Inside a copper socket, this spring passes 30 A between the socket's wall and a 4.0 mm pin, and must keep its pressure for 25 years at up to 85 °C ambient. Its room is a bore of 4.55 mm, 9.1 mm long, between a 4.15 mm lip in front, rolled in once the spring is in place, and a flat floor; measured from the lip's inner edge, the pin's tip, rounded by 1 mm, comes to rest between 6.3 and 7.2 mm in. We need 2,000,000 a year.

Between pin and bore there is a gap of only 0.28 mm all round, so the spring has to be thin strip with many contact points. Mill-hardened beryllium copper conducts and keeps its spring when warm. It is stamped 0.15 mm thick, folded to a ten-sided hoop with one corner open, and tinned.

The hoop is 1.5 mm long and lies at the floor, beyond the pin's tip. Ten leaves, 1 mm wide, run forward to the lip and bow inward to 3.56 mm across. The pin lifts each by 0.22 mm, which strains the strip by an estimated 0.5%, still to be tested. Their tips lean on the bore, so each leaf is held at both ends and current can leave both ways.

The crests lie about 3.1 mm behind the lip. With the pin at its shallowest, 6.3 mm, they still press 2.2 mm behind its rounded nose. The band is 9.0 mm long, which leaves 0.1 mm of play.

CAD program (build123d, mm):

```python
"""Spring band. Ten leaves of mill-hardened strip bow in to 3.6 across and press on the pin; their tips bear on the socket behind its lip.
X runs from the hoop's end, at the bore's floor, toward the lip."""

from math import radians, tan
from build123d import *

BAND_T, BAND_SIDES, BAND_FLAT, BAND_BEND_R, BAND_HOOP_L = 0.15, 10, 1, 0.5, 1.5
LEAF_ROOT = 0.5
LEAF_L = 7
LEAF_CREST = 4
LEAF_BOW = 0.26
LEAF_X = BAND_HOOP_L + LEAF_ROOT
BAND = (BAND_T, BAND_SIDES, BAND_FLAT, BAND_BEND_R, BAND_HOOP_L, BAND_FLAT,
        [(0, 0), (LEAF_X, 0), (LEAF_X + LEAF_CREST, -LEAF_BOW), (LEAF_X + LEAF_L, 0)])


def apothem(sides, flat, bend_r):
    return bend_r + flat / 2 / tan(radians(180 / sides))


def leafed_hoop(t, sides, flat, bend_r, length, leaf_w, leaf):
    """A strip folded to a polygon, with one corner left open. leaf: its inner face as (x, rise from the side)."""
    inner = apothem(sides, flat, bend_r)
    with BuildPart() as one_leaf:
        with BuildSketch():
            Polygon(*[(x, inner + rise) for x, rise in leaf], *[(x, inner + rise + t) for x, rise in leaf[::-1]], align=None)
        extrude(amount=leaf_w / 2, both=True)
    with BuildPart() as hoop:
        with BuildSketch(Plane.YZ) as section:
            RegularPolygon(inner + t, sides, major_radius=False, rotation=180 / sides)
            fillet(section.vertices(), bend_r + t)
            offset(amount=-t, mode=Mode.SUBTRACT)
            edges = [Vector(bend_r + 1, 0).rotate(Axis.Z, angle) for angle in (0, 360 / sides)]
            with Locations((inner - bend_r, flat / 2)):
                Polygon((0, 0), *[(e.X, e.Y) for e in edges], align=None, mode=Mode.SUBTRACT)
        extrude(amount=length)
        with Locations([Rot(360 / sides * i, 0, 0) for i in range(sides)]):
            add(one_leaf.part)
    return hoop.part


result = leafed_hoop(*BAND)
```
